- The face that students bolt grippers to, at the end of a robot's wrist.
- Tool side: ISO 9409-1-31.5-4-M5, that is a 40 h8 pilot, 20 H7 recess, four M5 and one 5 H7 pin hole on a 31.5 mm circle. The face is 80 mm from the wrist centre.
- Gear side: output face at 71 mm, 38 across, with an 18 mm centre hole at least 2 deep and six M3 threads on a 30 circle at 75°, 105°, 165°, 195°, 255°, 285°. The pin hole is at 0° and the M5 threads start at 45°.
- Load: 5 kg with its centre 40 mm from the flange, and 16 Nm of torque. M3 screws are drawn to 2.7 kN.
- A 3 mm gauge must find the flange's zero angle at 180° on the rim.
- Tools are changed often. 500 flanges a year.

Frequent tool changes wear threads and pilot, so the flange is steel, C45, turned and blackened. Pilot, recess and front face are cut in one chucking, because the tool is centred and squared by them.

The disc fills the 9 mm between gear and tool face. The M5 threads run right through, which gives them all 9 mm. The gear's screws share almost the same circle, so they stand in pairs in the three gaps between M5 threads that the pin hole leaves free. Their heads are sunk 4 mm, below the tool's face, with 5 mm of steel left under them. They hold 6 × 2700 × 0.15 × 0.015 = 36 Nm by friction of 0.15, against 16 Nm.

A spigot of 17.94 mm, 2 mm long, centres the flange in the gear. A round-bottomed notch in the rim, 3 mm wide and 4 mm deep, takes the gauge.

The pin hole is reamed to 5 H7, 5.000 to 5.012 mm, and drawn at 5.006 mm, the middle of that. A hole of 5.02 mm would be 0.008 mm over the limit. The tool's designer is asked for a pin of 5 h8, 4.982 to 5.000 mm, which is never tight in it; an m6 dowel, 5.004 to 5.012 mm, could stick when students change the gripper.

The part in build123d (millimetres):

```python
"""Tool flange."""

import math
from dataclasses import dataclass
from build123d import *

X, Y, Z, ORIGIN = Vector(1, 0, 0), Vector(0, 1, 0), Vector(0, 0, 1), Vector(0, 0, 0)
PITCH = {2: 0.4, 3: 0.5, 4: 0.7, 5: 0.8, 6: 1, 8: 1.25, 10: 1.5, 12: 1}  # ISO 261 coarse; M12 is fine
CLEAR = {2: 2.4, 3: 3.4, 4: 4.5, 5: 5.5, 6: 6.6, 8: 9}  # ISO 273 medium
SLIP = 0.06
LEAD_IN = 0.5


@dataclass(frozen=True, eq=False)
class Holes:
    """Like holes, drilled at spots against the way out. kind: plain, tapped or reamed. head: a counterbore's diameter and depth."""

    spots: list
    out: Vector
    d: float
    depth: float
    kind: str = "plain"
    through: bool = False
    head: tuple = None

    @property
    def drill(self):
        return round({"tapped": self.d - PITCH.get(self.d, 0) + 0.01, "reamed": self.d - 0.2}.get(self.kind, self.d), 1)

    @property
    def drilled(self):
        """How deep the drill cuts its full diameter."""
        return self.depth + (0.5 if self.through else {"tapped": 3 * PITCH.get(self.d, 0), "reamed": 1}.get(self.kind, 0))


@dataclass(frozen=True, eq=False)
class Notch:
    """A round-bottomed notch in the rim of a face, open toward away. A gauge laid in it finds the flange's zero angle."""

    at: Vector
    out: Vector
    away: Vector
    depth: float = 4
    width: float = 3


def circle_of(angles, diameter, centre=ORIGIN, axis=Z, first=0):
    """Points on a pitch circle, from a count or a list of angles. They run from x to y about z, x to z about y, and y to z about x."""
    u, v = (X, Y) if axis.Z else (X, Z) if axis.Y else (Y, Z)
    angles = [first + 360 * k / angles for k in range(angles)] if isinstance(angles, int) else angles
    return [Vector(centre) + (u * math.cos(math.radians(a)) + v * math.sin(math.radians(a))) * (diameter / 2) for a in angles]


def rim_notch(centre, out, away, radius):
    return Notch(centre + away * radius, out, away)


WRIST_LENGTH = 80


def frame(at, out, across=None):
    """The place of a piece whose z points out, and whose x points across."""
    return Location(Plane(origin=at, x_dir=across or (Y if abs(out.X) > 0.99 else X - out * out.X), z_dir=out))


J6_OUTPUT_X = 71
FLANGE_D, FLANGE_RECESS, FLANGE_CIRCLE, FLANGE_T = 40, 20, 31.5, WRIST_LENGTH - J6_OUTPUT_X
TOOL_FLANGE = [(12, WRIST_LENGTH - 5), (FLANGE_RECESS, WRIST_LENGTH - 5), (FLANGE_RECESS, WRIST_LENGTH, LEAD_IN), (FLANGE_D - 0.02, WRIST_LENGTH, LEAD_IN),
               (FLANGE_D - 0.02, J6_OUTPUT_X, LEAD_IN), (18 - SLIP, J6_OUTPUT_X), (18 - SLIP, J6_OUTPUT_X - 2, LEAD_IN), (12, J6_OUTPUT_X - 2)]
FLANGE_THREADS = Holes(circle_of(4, FLANGE_CIRCLE, Z * WRIST_LENGTH, first=45), Z, 5, FLANGE_T, "tapped", True)
FLANGE_PIN = Holes(circle_of(1, FLANGE_CIRCLE, Z * WRIST_LENGTH), Z, 5.006, FLANGE_T, "reamed", True)  # 5 H7, at the middle of its tolerance
FLANGE_ANGLES = [75, 105, 165, 195, 255, 285]
FLANGE_BOLTS = Holes(circle_of(FLANGE_ANGLES, 30, Z * WRIST_LENGTH), Z, CLEAR[3], FLANGE_T, through=True, head=(6, 4))
FLANGE_NOTCH = rim_notch(Z * WRIST_LENGTH, Z, -X, FLANGE_D / 2)


def corners(section):
    """The corners (radius, z) of a half section, with its chamfers cut."""
    points, out = [Vector(p[0] / 2, p[1]) for p in section], []
    for k, (here, given) in enumerate(zip(points, section)):
        near = [points[k - 1], points[(k + 1) % len(points)]]
        out += [here + (p - here).normalized() * given[2] for p in near] if len(given) > 2 else [here]
    return [(p.X, p.Y) for p in out]


def half(section):
    """The sketch of a half section, to revolve about z."""
    return Face(Wire.make_polygon([(r, 0, z) for r, z in corners(section)]))


def spun(section, at=ORIGIN, out=Z):
    return frame(at, out) * Solid.revolve(half(section), 360, Axis.Z)


def drill(*patterns):
    """Cuts patterns of holes into the piece that is being built."""
    for h in patterns:
        point = h.drill / 2 / math.tan(math.radians(59))
        mouth = [(0, 0.5), (h.head[0], 0.5), (h.head[0], -h.head[1]), (h.d, -h.head[1])] if h.head else [(0, 0.5), (h.d, 0.5)]
        core = [(h.drill, -h.depth), (h.drill, -h.drilled)] * (h.kind != "plain")
        end = [(h.d, -h.drilled), (0, -h.drilled)] if h.through else [(h.d, -h.depth), *core, (0, -h.drilled - point)]
        add([spun(mouth + end, p, h.out) for p in h.spots], mode=Mode.SUBTRACT)


def notch(*notches):
    """Cuts mastering notches."""
    for n in notches:
        with BuildSketch(Plane(n.at + n.out, x_dir=n.away, z_dir=n.out), mode=Mode.PRIVATE) as outline:
            SlotCenterPoint((n.width, 0), (0, 0), n.width)
        extrude(outline.sketch, n.depth + 1, -n.out, mode=Mode.SUBTRACT)


with BuildPart() as part:
    revolve(half(TOOL_FLANGE), Axis.Z)
    drill(FLANGE_THREADS, FLANGE_PIN, FLANGE_BOLTS)
    notch(FLANGE_NOTCH)

result = part.part
```
